A crop-spraying drone carries a forward camera and two lamps on its nose, and this part holds them and shelters them from rain, dust and spray; the contents weigh under 100 g, and 600 are needed a year. Put the origin on the flat nose wall, with z forward and y up: the wall is 117 mm wide, has 3.4 mm holes at x = ±22 and an 8 mm lead hole at x = 9, y = -4, and a lift-off cover begins 17 mm above the origin. A lamp board of 128 × 26 × 1.6 mm, with screw holes at x = ±32, has its back at z = 27; a round-ended front pane with its trim, 140.4 × 47.4 mm and 3.5 mm thick together, has its back at z = 45.5.

The contents need a cup that is wide in front and narrow at the wall. I mould it in PC-ABS. The foot is at most 109 × 32 mm, so it stays on the flat wall and below the cover; 17 mm out it widens to 144 × 51 mm for the pane.

Everything inside opens to the front, and the outside narrows to the back with 1° of draft, so a plain two-part mould releases it without slides. The floor is 2.4 mm thick and the cup's walls are 2.5 to 2.8 mm, but 1.6 mm at the rim round the pane.

A recess 3.5 mm deep leaves a ledge of about 1.2 mm all round, on which the pane is bonded; its trim lies flush with the rim. Two 6.6 mm posts reach up to the lamp board, with tapered holes for 2.9 mm tapping screws. The raised crest on top is cored from behind, which leaves its skin 1 to 2.4 mm thick and the cup's wall under the core 3.3 mm. The chin below is solid; with it the wall is 4.3 mm thick there, and may show a slight sink mark.

CAD program (build123d, mm):

```python
"""Camera housing."""

from math import radians, tan
from build123d import *

DRAFT = 0.6
SLOPE = tan(radians(DRAFT))
CLEAR = {3: 3.4, 4: 4.5, 5: 5.5, 6: 6.6}  # clearance holes
CUT = Mode.SUBTRACT
CAMERA_W, CAMERA_H, CAMERA_DEPTH, CAMERA_NECK = 144, 51, 32, 17
CAMERA_BOLTS = (-22, 22)
CAMERA_LEAD = (9, -4)
LAMP_SCREWS = [(-32, 0), (32, 0)]
LAMP_BOARD_Z = 27


def boss(d, a, b, d2=None, mode=Mode.ADD):
    """A cylinder from point a to point b, or a cone that ends at diameter d2."""
    way = Vector(b) - Vector(a)
    base = Plane(origin=a, z_dir=way)
    add(Solid.make_cone(d / 2, d2 / 2, way.length, base) if d2 else Solid.make_cylinder(d / 2, way.length, base), mode=mode)


def hole(d, a, b, d2=None):
    boss(d, a, b, d2, CUT)


def post(d, z0, z1, at=(0, 0), mode=Mode.ADD):
    """An upright boss or cored hole, d across at z0, that narrows toward z1 by the draft."""
    boss(d, (*at, z0), (*at, z1), d - 2 * SLOPE * abs(z1 - z0), mode)


def inset(points, by):
    """An anticlockwise polygon with each side moved inward."""
    moved = []
    for before, here, after in zip(points[-1:] + points[:-1], points, points[1:] + points[:1]):
        a, b = (Vector(here) - Vector(before)).normalized(), (Vector(after) - Vector(here)).normalized()
        shift = Vector(-a.Y - b.Y, a.X + b.X) * (by / (1 + a.dot(b)))
        moved.append((here[0] + shift.X, here[1] + shift.Y))
    return moved


def lofted(levels, plane=Plane.XY):
    """A flat-faced solid through polygons with parallel sides, each given as (height, points)."""
    return faceted([[plane.from_local_coords((*p, z)) for p in points] for z, points in levels])


def faceted(rings):
    """A flat-faced solid through rings of corners."""
    sides = [(a[k - 1], a[k], b[k], b[k - 1]) for a, b in zip(rings, rings[1:]) for k in range(len(a))]
    return Solid(Shell([Face(Wire.make_polygon(corners)) for corners in (rings[0], *sides, rings[-1])])).fix()


def prism(points, z0, z1, plane=Plane.XY, draft=0.0, mode=Mode.ADD):
    """Extrudes an anticlockwise polygon from z0 to z1; it narrows by the draft."""
    add(lofted([(z0, points), (z1, inset(points, tan(radians(draft)) * abs(z1 - z0)))], plane), mode=mode)


def slot(length, width, z0, z1, draft=DRAFT, at=(0, 0), turn=0, mode=Mode.ADD):
    """A round-ended prism, which has its length and width at z0 and narrows toward z1."""
    less = 2 * tan(radians(draft)) * abs(z1 - z0)
    with BuildSketch(mode=Mode.PRIVATE) as wide:
        SlotOverall(length, width, rotation=turn)
    with BuildSketch(mode=Mode.PRIVATE) as narrow:
        SlotOverall(length - less, width - less, rotation=turn)
    add(Solid.make_loft([Pos(*at, z) * end.sketch.wire() for z, end in ((z0, wide), (z1, narrow))], ruled=True), mode=mode)


CAMERA_HOLES = [*((x, 0, CLEAR[3]) for x in CAMERA_BOLTS), (*CAMERA_LEAD, 8)]
CAMERA_FRONT = CAMERA_NECK + CAMERA_DEPTH
FACE_Z = CAMERA_FRONT - 3.5
FACE_RIM = 1.6


def camera_room(grow=0.0):
    """The room in the camera housing."""
    with BuildPart(mode=Mode.PRIVATE) as room:
        slot(CAMERA_W - 5.6 + 2 * grow, CAMERA_H - 5.6 + 2 * grow, CAMERA_FRONT + 1, CAMERA_NECK + 2.4 - grow, 1)
        slot(104 + 2 * grow, 27 + 2 * grow, CAMERA_NECK + 3, 2.4 - grow, 1)
    return room.part


with BuildPart() as housing:
    slot(CAMERA_W, CAMERA_H, CAMERA_FRONT, CAMERA_NECK, 1)
    slot(109, 32, CAMERA_NECK, 0, 1)
    for side, high in ((1, 6), (-1, 1.5)):  # the crest above and the chin below
        base, top = side * (CAMERA_H / 2 - 1.5), side * (CAMERA_H / 2 + high)
        prism([(-33, base), (33, base), (24, top), (-24, top)][::side], CAMERA_FRONT - 0.01, CAMERA_NECK + 6, draft=1)
    prism([(-29, CAMERA_H / 2), (29, CAMERA_H / 2), (24.2, CAMERA_H / 2 + 4), (-24.2, CAMERA_H / 2 + 4)], CAMERA_NECK + 5, CAMERA_FRONT - 2.4, draft=1, mode=CUT)
    add(camera_room(), mode=CUT)
    slot(CAMERA_W - 2 * FACE_RIM, CAMERA_H - 2 * FACE_RIM, CAMERA_FRONT, FACE_Z, 1, mode=CUT)
    for at in LAMP_SCREWS:
        post(6.6, 1, LAMP_BOARD_Z, at)
        hole(2.4, (*at, LAMP_BOARD_Z), (*at, 3), 1.9)
    for x, y, d in CAMERA_HOLES:
        hole(d, (x, y, 0), (x, y, 3))

result = housing.part
```
